The closing member of a DN125 butterfly valve turns 90° on a stem and seals both ways at 16 bar, 17.6 on test. Origin at its centre, z along the stem, y along the pipe when shut.

The seat has a 122.5 mm bore, lined with thin plastic over 4 mm of rubber; press into it about 0.4 mm a side. At z ±59.1 the seat has flats, 32 mm wide each way, which should be pressed by about the same amount at every angle, as a stem seal. The 19.01 mm stem runs right through and is carried by bearings centred at z ±88.5. A 1:50 taper pin, 8 mm at its small end and 40 mm long, crosses it at z 28, along y.

It carries 18.8 kN of pressure and 60 N m of torque. When open, at least 55% of a 125 mm bore must stay free. Weak acids, caustic, oils and solvents, up to 120 °C. Yearly need: 3,000.

Bending about the pin hole governs. The moment there is roughly 510 N m, and the hole takes metal where the stress is highest. A round 30 mm rib would yield. I keep it 30 mm wide but make it 38 mm deep at the middle, which gives nearly 200 MPa if the stem carries no share. Cast 316 yields from about 205 cold but from about 170 at 120 °C, and the test adds a tenth. So in 316 the rib would fall short by some 30 MPa when hot and 15 on the cold test. I therefore cast it in duplex 1.4470, solution-annealed and quenched. That yields from about 420 cold and still holds about 300 at 120 °C, which leaves some 100 MPa to spare when hot and 200 on the cold test. It has yet to be proved on a prototype. Towards the ends the rib falls to about 31 mm, so the hub ends stay on the seat's flats as they turn. Open, it leaves 61% free.

Investment casting forms rib and lens together, with blends of 4 mm. The lens thins from 12 mm to about 5.5 mm at the rim.

The rim is ground as part of a 123.3 mm sphere, with its edges rounded 1.5 mm so they do not scrape the lining. The hub ends are faced to 119 mm, 0.4 mm into each flat. The bore is 19.05 mm.

The model, in FreeCAD:

```python
"""Disc, cast in duplex 1.4470, as the rib's stress is over the yield of 316."""

import math

import FreeCAD as App
import Part
from FreeCAD import Vector

DISC_D, RIB_W, RIB_BLEND, PIN_Z = 123.3, 30, 4, 28
RIB_DEPTH, RIB_END_DEPTH, RIB_REACH = 38, 30.2, 65  # deepest where the bending is greatest, nearly round at the hub ends
DISC_H, DISC_T, RIM_T, RIM_R, RIM_EDGE, DISC_BORE, RIM_STOCK, DISC_STOCK = 119, 12, 5.5, 2.5, 1.5, 19.05, 0.6, 1
PIN_D, PIN_L, PIN_TAPER = 8, 40, 1 / 50  # ISO 2339 taper pin, large end to the front
PIN_GRIP = 0.02


def mirrored(points):
    """A half section followed by its mirror image about y = 0."""
    return points + [(x, -y) for x, y in reversed(points) if y]


def slot(depth, z):
    """Outline of the rib at height z, with its round ends to front and back."""
    r = RIB_W / 2
    y = depth / 2 - r
    a, b, c, d = Vector(-r, -y, z), Vector(-r, y, z), Vector(r, y, z), Vector(r, -y, z)
    return Part.Wire([
        Part.LineSegment(a, b).toShape(),
        Part.Arc(b, Vector(0, depth / 2, z), c).toShape(),
        Part.LineSegment(c, d).toShape(),
        Part.Arc(d, Vector(0, -depth / 2, z), a).toShape(),
    ])


def slab(height):
    """A centred box, wider than the disc, that trims the hub ends."""
    return Part.makeBox(2 * DISC_D, DISC_D, height, Vector(-DISC_D, -DISC_D / 2, -height / 2))


def disc_casting():
    """A lens with a rib for the stem, with stock on rim and hub ends."""
    rim = DISC_D / 2 + RIM_STOCK
    slope = math.atan2((DISC_T - RIM_T) / 2, rim)
    half_turn = (math.pi / 2 - slope) / 2
    tangent = RIM_R * math.tan(half_turn)
    section = mirrored([
        (0, -DISC_T / 2),
        (rim - tangent * math.cos(slope), -RIM_T / 2 - tangent * math.sin(slope)),
        (
            rim - RIM_R + RIM_R * math.cos(half_turn),
            -RIM_T / 2 + tangent - RIM_R * math.sin(half_turn),
        ),
        (rim, -RIM_T / 2 + tangent),
    ])
    p = [Vector(0, y, r) for r, y in section]
    profile = Part.Wire([
        Part.LineSegment(p[0], p[1]).toShape(),
        Part.Arc(p[1], p[2], p[3]).toShape(),
        Part.LineSegment(p[3], p[4]).toShape(),
        Part.Arc(p[4], p[5], p[6]).toShape(),
        Part.LineSegment(p[6], p[7]).toShape(),
        Part.LineSegment(p[7], p[0]).toShape(),
    ])
    lens = Part.Face(profile).revolve(Vector(0, 0, 0), Vector(0, 1, 0), 360)
    rib = Part.makeLoft(
        [slot(RIB_END_DEPTH, -RIB_REACH), slot(RIB_DEPTH, 0), slot(RIB_END_DEPTH, RIB_REACH)],
        True, False, False, 8,
    )
    # The blend runs where the flanks of the rib meet the lens
    casting = lens.fuse(rib)
    blend_edges = [
        e for e in casting.Edges
        if abs(abs(e.CenterOfMass.x) - RIB_W / 2) < 1 and abs(e.CenterOfMass.z) < DISC_D / 2
    ]
    return casting.makeFillet(RIB_BLEND, blend_edges).common(slab(DISC_H + 2 * DISC_STOCK))


def pin_radius(y):
    """Of the taper hole through disc and stem, which widens toward the front."""
    return (PIN_D - PIN_GRIP + (PIN_L / 2 - y) * PIN_TAPER) / 2


# Spherical sealing land, rounded off on both sides
disc = disc_casting().common(Part.makeSphere(DISC_D / 2))
land_edges = [
    e
    for f in disc.Faces if isinstance(f.Surface, Part.Sphere)
    for e in f.Edges
    if abs(e.CenterOfMass.y) > 1 and abs(e.CenterOfMass.z) < (DISC_H + DISC_STOCK) / 2
]
disc = disc.makeFillet(RIM_EDGE, land_edges).common(slab(DISC_H))

pin_hole = Part.makeCone(
    pin_radius(PIN_L / 2),
    pin_radius(-PIN_L / 2),
    PIN_L,
    Vector(0, PIN_L / 2, PIN_Z),
    Vector(0, -1, 0),
)

bore = Part.makeCylinder(DISC_BORE / 2, 2 * DISC_H, Vector(0, 0, -DISC_H))

result = disc.cut(bore).cut(pin_hole)
Part.show(result)
```
